Six curved tines dig into household refuse and concrete rubble. Each needs a tooth that can be renewed.

Measure along the tine's straight end, from where its curve stops, and inward from the blade's outer face:

- The backbone ends at 300 mm, 50.8 mm thick, between depths of 12.7 and 142 mm. The tooth joins on there.
- The blade, 12.7 mm thick, covers the tooth's outer side as far as 780 mm.
- The grab's centre line crosses at about 1,072 mm. Closed points must come within 120 mm of it, yet six of them, 60° apart, may not touch.
- Load at the point: 28 kN in digging, 10 kN sideways.
- Yearly need: 180, plus spares.

The point wears and the joint tires, so they are kept far apart. The tooth is 680 mm long and its weld lies at the deep end. There, 28 kN square to the blade gives 28,000 × 680/(50.8 × 129²/6) = 135 MPa. Both sides of the heel are bevelled at 45° down to a 4 mm land, for a weld through the full thickness.

It narrows to 67 mm at 690 mm, then to an 11 mm edge at 980 mm. This ends about 88 mm from the centre line, with some 40 mm between neighbouring points. A bevel on the outer side leads into the edge.

Beyond the blade's end, the tooth steps out by 12.7 mm to lie flush with it. The 2 mm gap there is for weld.

Wear steel of 450 HB is flame-cut at 50.8 mm. It is preheated for welding.

The part in build123d (millimetres):

```python
"""Tip. A renewable tooth of wear steel that runs on past the blade's end; weld fills the grooves at its heel.

The origin lies on the axis of the tine's hinge, midway through the tooth's thickness. With the grab closed, x points away from its centre line and y up; on_blade turns the brief's measures into these.
"""

import math
from build123d import *

def sin(degrees):
    return math.sin(math.radians(degrees))


def cos(degrees):
    return math.cos(math.radians(degrees))


T13 = 12.7
T51 = 50.8
WELD_LAND, WELD_GROOVE = 4, 45  # root face and angle of the full-penetration welds
BLADE_CENTRE, BLADE_R, BLADE_T = (250, -712), 575, T13
BLADE_SLOPE = 17.5
BLADE_STRAIGHT = 780
TIP_KNEE, TIP_BEVEL, TIP_END, TIP_KNEE_DEEP = 690, 935, 980, 80
TIP_JOINT, TIP_DEEP = 300, 142  # the butt weld lies back where the web is deep


def polar(r, angle, z=0):
    return (r * cos(angle), r * sin(angle), z)


def outline(*rounds):
    """A plate's outline, anticlockwise and straight from one (x, y, radius) to the next: a negative radius is a hollow, none is a corner."""
    rounds = [(Vector(p[0], p[1]), p[2] if len(p) > 2 else 0) for p in rounds]
    runs = []
    for (a, ra), (b, rb) in zip(rounds, rounds[1:] + rounds[:1]):
        heading = math.degrees(math.atan2(b.Y - a.Y, b.X - a.X) + math.asin((ra - rb) / (b - a).length))
        out = Vector(sin(heading), -cos(heading))
        runs.append((a + out * ra, b + out * rb, polar(1, heading), rb))
    with BuildSketch(mode=Mode.PRIVATE) as sketch:
        with BuildLine():
            for (start, end, way, radius), following in zip(runs, runs[1:] + runs[:1]):
                Line(start, end)
                if radius:
                    TangentArc(end, following[0], tangent=way)
        make_face()
    return sketch.sketch


def weld_grooves(at, heading):
    """Bevels an edge of the plate that is being built from both sides, for a full-penetration weld."""
    for side in (-1, 1):
        split(bisect_by=Plane((*at, side * WELD_LAND / 2), z_dir=polar(cos(WELD_GROOVE), heading, side * sin(WELD_GROOVE))), keep=Keep.BOTTOM)


def on_blade(along, inward):
    """A point of the tine's straight part: from the end of the roll toward the tip, and in from the blade's outer face."""
    r = BLADE_R - inward
    return (BLADE_CENTRE[0] + r * sin(BLADE_SLOPE) - along * cos(BLADE_SLOPE), BLADE_CENTRE[1] - r * cos(BLADE_SLOPE) - along * sin(BLADE_SLOPE))


heel = BLADE_STRAIGHT + 2
corners = [(TIP_JOINT, TIP_DEEP), (TIP_KNEE, TIP_KNEE_DEEP), (TIP_END, 26), (TIP_END, 15), (TIP_BEVEL, 0), (heel, 0), (heel, BLADE_T), (TIP_JOINT, BLADE_T)]
with BuildPart() as tip:
    extrude(outline(*[on_blade(*c) for c in corners]), T51 / 2, both=True)
    weld_grooves(on_blade(TIP_JOINT, 0), BLADE_SLOPE)

result = tip.part
```
